- Joins the skirt and the removable torso of a figure-shaped robot at the waist, and ties both to the steel column inside.
- Datum: body axis, at the seam between the shells; y rearward.
- Both shells are ABS with the same oval outside: half width 132, 90 to the front, 108 to the back. Skirt wall 4, permanently joined; torso wall 3, lifts off.
- Torso screws: M5, 8 above the seam, at the back and 15° behind each side.
- Column brackets rest on top, with slots for 4.2 tapping screws at (±45, −41) and (±45, 85).
- It is lowered over the column's head plate, 126 × 102, centred at y = 22, and over a crossbeam, 210 × 30, centred at y = 19.5.
- A guest may push the torso with 100 N. 200 a year.

One thick plate can serve both shells if its edge is stepped. I rout it from 25 mm ABS, which bonds well to the ABS skirt.

The lower 10 mm fits inside the skirt with 0.15 mm for adhesive. The upper 15 mm is a dry seat for the torso, with 0.5 mm of play. Its last 2 mm taper inward, so the torso finds its place as it comes down.

The middle is a cross-shaped opening. Its 136 × 106 mm part passes the column's head plate, and its 218 × 50 mm arms pass the beam with 4 mm at each end. Cutting only this cross leaves more material round the rim than a single rectangle would.

Three 6 mm holes in the edge take brass M5 inserts, because the torso will be removed often and threads cut in ABS would wear. Four pilot holes, 3.3 mm wide and 16 mm deep, take the bracket screws, centred 10 mm from the opening.

The part in FreeCAD (millimetres):

```python
"""Waist bulkhead. Here z is the height above the floor: the seam between the shells lies at z = 822."""

import math
import FreeCAD as App
import Part
from FreeCAD import Vector

SKIRT_WALL = 4
WALL = 3
DRAFT = 1.5
BOND = 0.15
WAIST_Z = 822
WAIST = (132, 90, 108, 2.6)
SPINE_Y = 22
BULKHEAD_T = 25
WAIST_SEAT = 10
SEAT_PLAY, SEAT_LEAD_IN, INSERT_AT = 0.5, 2, WALL + 0.2  # where torso and head slip on dry
WAIST_SCREWS, WAIST_SCREW_Z = (15, 90, 165), 830  # degrees round the body
UPRIGHT = 20
BEAM = 30
BEAM_L = 210
UPRIGHTS = [(x, SPINE_Y + y) for y in (-35, 35) for x in (-45, 45)]
TIE_Z = WAIST_Z - WAIST_SEAT + BULKHEAD_T
TIE_HOLE = 18
TIE_PILOT = 16
TIE_X = [x for x, y in UPRIGHTS[:2]]
MOUNT_PILOT = 3.3


def sin(degrees):
    return math.sin(math.radians(degrees))


def cos(degrees):
    return math.cos(math.radians(degrees))


def spline(points, start, end):
    """A cubic spline through evenly timed points, with the given velocities at its ends."""
    last = len(points) - 1
    slopes = [start] + [(points[i + 1] - points[i - 1]) * 0.5 for i in range(1, last)] + [end]
    for sweep in range(60):
        for i in range(1, last):
            slopes[i] = ((points[i + 1] - points[i - 1]) * 3 - slopes[i - 1] - slopes[i + 1]) * 0.25
    poles = [points[0], points[0] + start * (1 / 3)]
    poles += [points[i] * 2 - points[i + 1] + (slopes[i] * 2 + slopes[i + 1]) * (1 / 3) for i in range(1, last)]
    poles += [points[-1] - end * (1 / 3), points[-1]]
    curve = Part.BSplineCurve()
    curve.buildFromPolesMultsKnots(poles, [4] + [1] * (last - 1) + [4], [float(k) for k in range(last + 1)], False, 3)
    return curve.toShape()


def arch(half, high, n, draft=DRAFT):
    """Half a section as a spline from +half over the crown to -half; n is 2 for an ellipse and more for a fuller shape."""
    lean = math.tan(math.radians(draft)) * abs(high)
    turns = [k * 180 / 400 for k in range(401)]
    rise = [abs(sin(t)) ** (2 / n) if 0 < t < 180 else 0 for t in turns]
    fine = [Vector((half - lean * r) * math.copysign(abs(cos(t)) ** (2 / n), cos(t)), high * r, 0) for t, r in zip(turns, rise)]
    run = [0]
    for a, b in zip(fine, fine[1:]):
        run.append(run[-1] + (b - a).Length)
    points = []
    for k in range(17):
        s = run[-1] * k / 16
        i = max(j for j in range(400) if run[j] <= s)
        points.append(fine[i] + (fine[i + 1] - fine[i]) * ((s - run[i]) / (run[i + 1] - run[i])))
    start, end = [Vector(-lean, way * high, 0).normalize() * (run[-1] / 16) for way in (1, -1)]
    return spline(points, start, end)


def girth(section, depth, draft=DRAFT):
    """The level outline that lies depth inside a section."""
    half, front, back, n = section
    edges = []
    for high in (back, -front):
        bow = arch(half, high, n, draft)
        points = [Vector(half - depth, 0, 0)]
        for k in range(1, 32):
            u = bow.getParameterByLength(bow.Length * k / 32)
            inward = Vector(0, 0, 1).cross(bow.tangentAt(u)) * math.copysign(1, high)
            points.append(bow.valueAt(u) + inward * depth)
        points.append(Vector(depth - half, 0, 0))
        curve = Part.BSplineCurve()
        curve.interpolate(points)
        edges.append(curve.toShape())
    return Part.Wire(edges)


def round_about(section, z, angles):
    """Places on the back of the skin at one height, each with its level outward normal."""
    half, front, back, n = section
    bow = arch(half, back, n)
    places = []
    for a in angles:
        ray = Part.makeLine(Vector(0, 0, 0), Vector(cos(a), sin(a), 0) * 2 * (half + back))
        point = bow.distToShape(ray)[1][0][0]
        normal = bow.tangentAt(bow.Curve.parameter(point)).cross(Vector(0, 0, 1))
        places.append((point + Vector(0, 0, z), normal))
    return places


def tube(point, normal, d, depth):
    """A round cutter that goes down from a point against the normal."""
    return Part.makeCylinder(d / 2, depth, point - normal * depth, normal)


def dry_seat(section, low, high):
    """The spigot over which a shell slips, with its lead-in."""
    levels = ((low, 0), (high - SEAT_LEAD_IN, 0), (high, SEAT_LEAD_IN))
    return Part.makeLoft([girth(section, WALL + SEAT_PLAY + inset).translated(Vector(0, 0, z)) for z, inset in levels], True, True)


TIE_FEET = [Vector(x, y + s * (UPRIGHT / 2 + TIE_HOLE), TIE_Z)
            for s, y in ((-1, UPRIGHTS[0][1]), (1, UPRIGHTS[-1][1])) for x in TIE_X]

z = WAIST_Z - WAIST_SEAT
base = Part.Face(girth(WAIST, SKIRT_WALL + BOND).translated(Vector(0, 0, z))).extrude(Vector(0, 0, WAIST_SEAT))
body = base.fuse(dry_seat(WAIST, WAIST_Z, z + BULKHEAD_T)).removeSplitter()

boxes = [Part.makeBox(length, width, BULKHEAD_T, Vector(-length / 2, SPINE_Y - width / 2, z))
         for length, width in ((136, 106), (BEAM_L + 8, BEAM + 20))]
opening = boxes[0].fuse(boxes[1]).removeSplitter()
opening = opening.makeFillet(6, [e for e in opening.Edges if e.BoundBox.ZLength > BULKHEAD_T / 2])
body = body.cut(opening)

holes = [tube(point, normal, 6, INSERT_AT + 11) for point, normal in round_about(WAIST, WAIST_SCREW_Z, WAIST_SCREWS)]
holes += [tube(foot, Vector(0, 0, 1), MOUNT_PILOT, TIE_PILOT) for foot in TIE_FEET]
for hole in holes:
    body = body.cut(hole)

result = body.removeSplitter()
Part.show(result)
```
